The rear half of a round robot needs an outer wall with a way through for a cargo drawer. Heights are from the floor, y rearward from the axle, bearings from the nose, in mm.

- Chassis flange: top at 24.8, radius 161.6, with four slots 1.9 along the rim and 3.1 radially, at radius 159, bearings ±96° and ±135°.
- Four chassis towers, tops at 73.5, radius 140, bearings ±128° and ±143°. Screws of 2.9 come down into them through a top cover that lies from 76 to 79, radius 151.8.
- Drawer: 143 wide, top at 60.6. Its rear face has radius 165 at height 22 and leans in 2°; the wall should continue it.
- A moving bumper's ends come back to y 4.4 at worst.
- A removable deck needs radius 149 free above 79.
- Reversing into furniture: 11.9 kg at 0.46 m/s, 1.3 J.
- 20,000 a year.

I keep the wall in one piece round the doorway, because two halves would have to be lined up with the drawer on both sides. It is moulded in ABS, and a slide forms the doorway, which is 143 to 144 wide and reaches up to 61.

The outer face follows the drawer: radius 165 at height 22, leaning 2°. The inner face leans 3.1°, since at the wall's ends the mould's core shuts on the cavity along that face. The wall therefore grows from 2.6 at the rim to about 3.7 under the shoulder. It starts 4.5 behind the axle, only just clear of the bumper.

It needs no screws of its own. Four tabs, 2.5 thick, fill the gap between tower tops and top cover, and the cover's screws clamp them. Below, four ribs stand on the flange, with pegs of 1.6 × 2.8 in its slots. A knock from behind goes into the chassis at both levels; 1.3 J is to be tested.

CAD program (CadQuery, mm):

```python
"""Rear wall."""

import math
import cadquery as cq

SIDES = (1, -1)  # left, right
WALL = 2.5
DEEP_DRAFT = 0.7  # on the doorway's sides
BIG_CLEAR = 3.3
HEIGHT = 92
RIM_Z = 22  # lower edge of bumper and rear wall
LIP_R = 152.3
REAR_R, REAR_LEAN, REAR_START_Y = 165, 2, 4.5
REAR_WALL, REAR_INNER_LEAN = 2.6, 3.1  # at the rim; the core shuts on the cavity at this lean
REAR_SHOULDER_Z, REAR_LIP_Z, REAR_BEVEL = 79, 83.5, 2
REAR_TABS = [(140, side * a) for side in SIDES for a in (128, 143)]
REAR_PEG, REAR_PEGS = (1.6, 2.8), [(159, side * a) for side in SIDES for a in (96, 135)]
BAY_HALF = 72
BAY_Z = 61
COVER_Z = 76
CLEARANCE = 4.5
FLOOR_Z = CLEARANCE + WALL
FLANGE_Z = 22.3
FLANGE_TOP = FLANGE_Z + WALL


def sin(angle):
    return math.sin(math.radians(angle))


def cos(angle):
    return math.cos(math.radians(angle))


def lean(height, draft):
    return abs(height) * sin(draft) / cos(draft)


def polar(radius, bearing):
    """A place in plan; the bearing counts from the nose toward the robot's left."""
    return radius * sin(bearing), -radius * cos(bearing)


def facing(part, radius, bearing):
    """The part set on the rim: its x runs along the rim, its -y looks outward."""
    return part.translate((0, -radius, 0)).rotate((0, 0, 0), (0, 0, 1), bearing)


def outline(*corners):
    """A polygon; a corner with a third number is rounded by it."""
    points = [c[:2] for c in corners]
    sketch = cq.Sketch().polygon([*points, points[0]])
    for x, y, radius in (c for c in corners if len(c) > 2):
        corner = cq.selectors.NearestToPointSelector((x, y, 0))
        sketch = sketch.reset().vertices(corner).fillet(radius)
    return sketch.reset()


def rect(x0, x1, y0, y1):
    return outline((x0, y0), (x1, y0), (x1, y1), (x0, y1))


def prism(sketch, z0, z1, draft=0):
    """The sketch at its full size at z0, drafted inward toward z1."""
    part = cq.Workplane("XY").placeSketch(sketch).extrude(abs(z1 - z0), taper=draft)
    if z1 < z0:
        part = part.mirror("XY")
    return part.translate((0, 0, z0))


def turned(*corners, arc=360, bearing=0):
    """A section of (radius, z) corners revolved about z; a part arc is centred on the bearing."""
    part = cq.Workplane("XZ").placeSketch(outline(*corners)).revolve(arc, (0, 0, 0), (0, 1, 0))
    return part.rotate((0, 0, 0), (0, 0, 1), bearing - 90 - arc / 2 if arc < 360 else 90)


def rear_radius(z):
    return REAR_R - lean(z - RIM_Z, REAR_LEAN)


def doorway():
    return prism(rect(-BAY_HALF, BAY_HALF, 100, 200), FLOOR_Z, BAY_Z, DEEP_DRAFT)


def rear_ends():
    return prism(rect(-220, 220, -200, REAR_START_Y + lean(HEIGHT - RIM_Z, 0.6)), HEIGHT, RIM_Z - 5, 0.6)


def rear_bevel():
    """It breaks the outer edge of the rear wall's left end, and leans with the wall."""
    x, y = rear_radius(HEIGHT) - REAR_BEVEL, REAR_START_Y + lean(HEIGHT - RIM_Z, 0.6)
    return prism(outline((x - 15, y - 15), (x + 15, y - 15), (x + 15, y + 15)), HEIGHT, RIM_Z - 5, REAR_LEAN)


def rear_inside():
    """The section of the rear wall's inner face, from its lip down."""
    knee = REAR_SHOULDER_Z - 1.8
    lip = [(LIP_R - 0.15, COVER_Z + 0.3), (LIP_R + 1.8, COVER_Z + 0.3), (LIP_R + 2.05, REAR_LIP_Z - 3.4)]
    return [*lip, (REAR_R - REAR_WALL - lean(knee - RIM_Z, REAR_INNER_LEAN), knee, 1.5), (REAR_R - REAR_WALL, RIM_Z)]


tab_z, shoulder = COVER_Z - WALL, rear_radius(REAR_SHOULDER_Z)
wall = (
    turned((REAR_R, RIM_Z, 1), (shoulder, REAR_SHOULDER_Z, 4), (LIP_R, REAR_LIP_Z, 1), *rear_inside())
    .rotate((0, 0, 0), (0, 0, 1), 180)
    .cut(rear_ends())
    .cut(doorway())
    .cut(rear_bevel())
    .cut(rear_bevel().mirror("YZ"))
)

for radius, bearing in REAR_TABS:
    root = turned(
        (LIP_R - 0.2, tab_z),
        (LIP_R + 1.7, tab_z),
        (LIP_R + 1.78, COVER_Z + 0.6),
        (LIP_R - 0.12, COVER_Z + 0.6),
        arc=5,
        bearing=bearing,
    )
    inner = radius - LIP_R - 0.8
    tab = prism(outline((-6, inner), (6, inner), (4.5, 4.5, 3.5), (-4.5, 4.5, 3.5)), tab_z, COVER_Z)
    wall = wall.union(root).union(facing(tab, radius, bearing))

holes = (
    cq.Workplane("XY", origin=(0, 0, tab_z))
    .pushPoints([polar(*tab) for tab in REAR_TABS])
    .circle(BIG_CLEAR / 2)
    .extrude(WALL)
)
wall = wall.cut(holes)

rib_limit = turned(
    (150, RIM_Z), (REAR_R - 1, RIM_Z), (shoulder - 1.2, REAR_SHOULDER_Z - 1), (150, REAR_LIP_Z - 0.6)
)
for radius, bearing in REAR_PEGS:  # ribs that stand on the chassis' flange
    rib = facing(prism(rect(-1.4, 1.4, -7, 2.2), REAR_LIP_Z, FLANGE_TOP, 0.55), radius, bearing)
    peg = prism(cq.Sketch().rect(*REAR_PEG).vertices().fillet(0.4).reset(), FLANGE_Z, FLANGE_TOP)
    wall = wall.union(rib.intersect(rib_limit)).union(facing(peg, radius, bearing))

result = wall
```
